- Keeps the outer ring of a 30 × 62 × 16 ball bearing in the front bracket of a servo motor, against 196 N towards the rear.
- Datum: the ring's rear face. The ring is 62 mm outside and 53 inside at that face.
- The bracket's boss lies 0.15 mm ahead of the datum. The ring may be up to 0.12 narrower than nominal and must still be clamped.
- Three M4 screws come through 4.5 mm holes in the bracket from the front, on a 78 mm circle at 30°, 150° and 270°. Their tips end 4 mm behind the datum, and nothing can reach them from behind once the bracket is on the motor's frame.
- Around it is a bore of 89 mm. The winding's insulator starts 6 mm behind the datum.
- A 35.6 mm shaft collar turns inside, and the piece must pass over it in assembly.
- 6,000 a year.

The screws end 4 mm behind the datum, and an M4 nut is 3.2 mm high. Behind this piece it would leave only 0.8 mm for the plate, so the plate itself has to be the nut. At 4 mm, S355 gives an M4 screw more than five threads and ends flush with its tip, leaving 2 mm to the insulator.

It is blanked as a flat ring, 72 mm outside and 54 inside. That covers 4 mm of the bearing's outer ring, stays 0.5 mm clear of its inner edge, and passes the collar easily.

The screws lie outside the ring, so three ears of 9.5 mm carry them. They reach a radius of 43.75 mm and run into the rim with 4 mm fillets.

The 89 mm bore sets their size. Ears of 10.5 mm would be only 0.25 mm inside it, and the screws have the same 0.25 mm of play in their holes, so a plate screwed down off centre could foul the bore. At 9.5 mm the ears stay 0.5 mm clear with the play taken up, and leave 2.75 mm round the thread.

The back stays flat. As the bearing stands at least 0.03 mm proud of the boss, the screws always pull the plate on the bearing first. Each carries 196 / 3 = 65 N of the load.

The part in OpenSCAD (millimetres):

```openscad
// Bearing retainer.

$fn = 192;

RETAINER_PCD = 78;
RETAINER_ANGLES = [30, 150, 270];
RETAINER_T = 4;
RETAINER_OD = 72;
RETAINER_ID = 54;
RETAINER_EAR_D = 9.5;
HOLE_D = 4;
eps = 0.01;

module at_retainer_holes() {
    for (a = RETAINER_ANGLES)
        rotate(a) translate([RETAINER_PCD / 2, 0]) children();
}

module plate() {
    difference() {
        // Fillet the inner corners where the ears meet the disc
        offset(r = -RETAINER_T) offset(delta = RETAINER_T)
            union() {
                circle(d = RETAINER_OD);
                at_retainer_holes() circle(d = RETAINER_EAR_D);
            }
        circle(d = RETAINER_ID);
    }
}

module retainer() {
    difference() {
        linear_extrude(height = RETAINER_T) plate();
        at_retainer_holes()
            translate([0, 0, -eps])
                cylinder(d = HOLE_D, h = RETAINER_T + 2 * eps);
    }
}

retainer();
```
